Two side members, left and right, tie the ends of a picker's frame together. A carriage runs between them on its own rods. At two a picker, 1,200 are needed a year.

Datum: the frame's middle line at the height of its swing axis; y outward, z up.
- The end castings' faces are 500 mm apart. Each has 5.5 mm screw holes at (y, z) = (101, 44), (118, 35) and (116, 17), mirrored on the other side.
- Inward, clamp blocks reach to y = 76 between z = 18 and 42. Over the front 36 mm of the members, a boss of the front casting reaches to y = 76.7, from z = 8 to 54.
- The front casting's outline ends at y = 128, z = 8 and z = 54. From y = 100 outward its top falls to z = 48, and a groove runs round its side at z = 41. The rear casting's outline also ends at y = 128 and z = 8, but rises to z = 67. The sides should run on flush.
- Worst load: a jam bends the frame downward in front with 190 N m, shared by both members.
- They are in full view and get wiped with solvent.

A constant section in 1,200 lengths, some 600 m a year, pays for its own extrusion die. 6063-T6 extrudes well with thin walls and takes powder paint.

The section is a closed box, 51 × 46 mm with 2.5 mm walls, starting at y = 77 to clear the clamp blocks by 1 mm and the front casting's boss by 0.3 mm. Half the jam load is 95 N m. With a section modulus of about 8,600 mm³, screw lands included, that gives 11 MPa, so the wall is set by extrusion and handling.

Three solid lands inside the wall take M5 threads, 16 mm deep at each end, so no end plates are needed. If the joint tips about its lower edge, the top screw takes 95,000 × 36 / 2,106 = 1.6 kN, which an M5 holds.

Both ends are drilled alike. Turned end for end, the same piece fits the other side. The top falls 6 mm toward the outside, and a fine groove runs along the side.

The part in OpenSCAD (millimetres):

```openscad
// Rail.

$fn = 96;

eps = 0.01;

SIDES = [-1, 1];
RAIL_L = 500;
RAIL_IN = 77;
RAIL_OUT = 128;
RAIL_LOW = 8;
RAIL_TOP = 54;
RAIL_WALL = 2.5;
RAIL_GROOVE = 41;
RAIL_FALL = 6;
RAIL_PORTS = [[101, 44], [118, 35], [116, 17]];
PORT_TOWARD = [90, 0, 0];
PITCH = 0.8;  // M5


// Arc of radius r that rounds the convex corner p between a and b, counterclockwise.
function fillet(a, p, b, r, steps = 16) =
    let (
        u = (a - p) / norm(a - p),
        v = (b - p) / norm(b - p),
        half = acos(u * v) / 2,
        centre = p + (u + v) / norm(u + v) * r / sin(half),
        start = atan2(u[0], -u[1]),
        sweep = 180 - 2 * half
    )
    [for (i = [0 : steps])
        let (t = start + sweep * i / steps)
        centre + r * [cos(t), sin(t)]];


// A slot from the origin along +x, by its centre distance and width.
module slot(length, width) {
    hull() {
        circle(d = width);
        translate([length, 0]) circle(d = width);
    }
}


// A blind tapped hole along +z, with its tap drill running on past the thread.
module tap(d, pitch, depth) {
    translate([0, 0, -eps]) {
        cylinder(d = d, h = depth + eps);
        cylinder(d = d - pitch, h = depth + 2 * pitch + eps);
    }
}


module rail_outline() {
    corners = [
        [RAIL_IN, RAIL_LOW],
        [RAIL_OUT, RAIL_LOW],
        [RAIL_OUT, RAIL_TOP - RAIL_FALL],
        [RAIL_OUT - 28, RAIL_TOP],
        [RAIL_IN, RAIL_TOP]
    ];
    radii = [3, 3, 7, 40, 3];
    n = len(corners);
    polygon([for (i = [0 : n - 1])
        each fillet(corners[(i + n - 1) % n], corners[i], corners[(i + 1) % n], radii[i])]);
}


module rail_hollow() {
    w = RAIL_WALL;
    difference() {
        polygon([
            [RAIL_IN + w, RAIL_LOW + w],
            [RAIL_OUT - w, RAIL_LOW + w],
            [RAIL_OUT - w, RAIL_GROOVE - 3],
            [RAIL_OUT - 2 * w, RAIL_TOP - RAIL_FALL - w + 0.5],
            [RAIL_OUT - 28, RAIL_TOP - w],
            [RAIL_IN + w, RAIL_TOP - w]
        ]);
        for (i = [0 : len(RAIL_PORTS) - 1])
            translate(RAIL_PORTS[i]) rotate(PORT_TOWARD[i]) slot(10, 9.6);
        for (at = [[RAIL_OUT - 6, RAIL_LOW + 4], [RAIL_OUT - 4, RAIL_GROOVE + 1]])
            translate(at) square([12, 10], center = true);
    }
}


module rail_section() {
    difference() {
        rail_outline();
        rail_hollow();
        translate([RAIL_OUT - 0.4, RAIL_GROOVE]) slot(0.8, 1.6);
    }
}


difference() {
    rotate([90, 0, 90])
        linear_extrude(height = RAIL_L, center = true, convexity = 10)
            rail_section();
    for (port = RAIL_PORTS, s = SIDES)
        translate([s * RAIL_L / 2, port[0], port[1]])
            rotate([0, -s * 90, 0])
                tap(5, PITCH, 16);
}
```
